A pushrod moves each control surface of our drone through a lever fixed in the foam. Design that lever. Every aircraft has four, so 400 a year.

Datum: the hinge line, y aft, z up. The rod's pin sits at y 11, z -19. It is 1.6 mm thick and belongs to a snap clevis whose cheeks leave a 1.8 mm gap. The rod runs fore and aft and pulls or pushes with up to 36 N when the servo stalls at the end of its travel. The surface turns 20° each way and must not feel loose.

The foam there reaches from 6 or 7 mm below the hinge line to 6 or 7.5 mm above it. The tail's two surfaces are one moulding, turned over for starboard, so any seat for the lever is cut in both its faces. It is soft, so spread the load. There is access from above and below. Parts live outdoors.

Clevis and foam set the form: a thin blade below, a broad head above. I sinter it in PA12 and leave it white.

The blade is 1.6 mm thick, 0.1 mm less than the clevis's gap on each side. Inside the foam it is 10 mm wide, then it tapers to a 5.6 mm eye. On the tail the plate's seat is cut in the lower face too, so the blade leaves the foam 3 mm below the hinge line. There the rod's 36 N acts on 16 mm of lever: 576 N mm over 26.7 mm³ is 22 MPa, safe for this nylon.

On top a plate, 8 x 14 mm and 4.5 mm thick, seats 3 mm above the hinge line. It gives the glue a wide face and stops the horn from being pulled through. Its upper edges are chamfered 1 mm.

Sintered holes aren't true enough for a control link, so the eye is drilled to 1.65 mm afterwards. The rod pulls 19 mm below the hinge line, and on that lever the 0.05 mm of play is 0.15°.

The part in FreeCAD (millimetres):

```python
"""Horn. In the hinge's frame; goes through the surface from above."""

import FreeCAD as App
import Part
from FreeCAD import Vector

HINGE_RISE = 7
HORN_PIN = (11, -19)
HORN_T, HORN_W, HORN_PLATE, HORN_SEAT = 1.6, 10, (8, 14, 4.5), 3
ROD_HOLE = 1.65

y, z = HORN_PIN
x = -HORN_T / 2
sides = Part.makePolygon([
    Vector(x, y - 2.8, z),
    Vector(x, y - HORN_W / 2, -HINGE_RISE),
    Vector(x, y - HORN_W / 2, HORN_SEAT),
    Vector(x, y + HORN_W / 2, HORN_SEAT),
    Vector(x, y + HORN_W / 2, -HINGE_RISE),
    Vector(x, y + 2.8, z),
])
tip = Part.Arc(Vector(x, y + 2.8, z), Vector(x, y, z - 2.8), Vector(x, y - 2.8, z)).toShape()
horn = Part.Face(Part.Wire(sides.Edges + [tip])).extrude(Vector(HORN_T, 0, 0))
horn = horn.cut(Part.makeCylinder(ROD_HOLE / 2, HORN_T + 2, Vector(x - 1, y, z), Vector(1, 0, 0)))

plate = Part.makeBox(*HORN_PLATE, Vector(-HORN_PLATE[0] / 2, y - HORN_PLATE[1] / 2, HORN_SEAT))
horn = horn.fuse(plate).removeSplitter()
top = HORN_SEAT + HORN_PLATE[2]
horn = horn.makeChamfer(1, [e for e in horn.Edges if abs(e.CenterOfMass.z - top) < 1e-4])

result = horn
Part.show(result)
```
